The robot's electrical box is a welded sheet-steel tub, open at the top, 470 × 520 mm outside with 1.5 mm walls. Its top edge can't carry a seal or hold a screw. Design the piece that lets a lid close it to IP54.

From the box's centre, the lid's ten M4 screws sit at x = ±246 with y = −210, 0 and 210, and at x = ±120 with y = ±271 mm. They come from above. A flat foam seal lies under the lid and needs an even seat at least 15 mm wide. The lid's turned-down edge leaves 514 × 564 mm inside it.

Wide units are lowered into the box later, so the opening should stay as large as the tub. The lid comes off for service, and the threads must survive that. 100 boxes a year.

A flat frame on top of the walls gives seal and screws what they need. It measures 510 × 560 mm outside, which leaves the lid's edge 2 mm all round. The opening of 467 × 517 mm is flush with the walls' inner faces, so nothing narrows the tub. Between them lies a seat 21.5 mm wide.

The sheet is DC01 like the box, so they weld together cleanly, but twice as thick at 3.04 mm. It has to stay flat between screws up to 240 mm apart, or the seal would leak there.

M4 threads cut into 3 mm of soft steel would wear out. The ten holes are 5.4 mm and take self-clinching steel nuts, pressed in from below; the top stays flat for the foam. All the screws lie outside the walls, so a leaking screw hole can't wet the electrics. One laser cut makes the piece; it is coated after welding.

The model, in CadQuery:

```python
"""Box rim."""

import cadquery as cq

ENDS = SIDES = (-1, 1)  # front, rear; left, right
THIN = 1.52
SHEET = 3.04
CLINCH = {4: 5.4, 6: 8.7}  # holes for self-clinching nuts
BOX = (470, 520, 130)
BOX_FLANGE = 20
LID_SCREWS = [*[(end * (BOX[0] / 2 + 11), y) for end in ENDS for y in (-210, 0, 210)], *[(x, side * (BOX[1] / 2 + 11)) for side in SIDES for x in (-120, 120)]]
BOX_INSIDE, BOX_RIM = [size - 2 * THIN for size in BOX[:2]], [size + 2 * BOX_FLANGE for size in BOX[:2]]
thickness = SHEET
d = CLINCH[4]

opening = cq.Workplane("XY").rect(*BOX_INSIDE).extrude(thickness).edges("|Z").fillet(4)

frame = (
    cq.Workplane("XY")
    .rect(*BOX_RIM)
    .extrude(thickness)
    .edges("|Z")
    .fillet(8)
    .cut(opening)
)

holes = cq.Workplane("XY").pushPoints(LID_SCREWS).circle(d / 2).extrude(thickness)

result = frame.cut(holes)
```
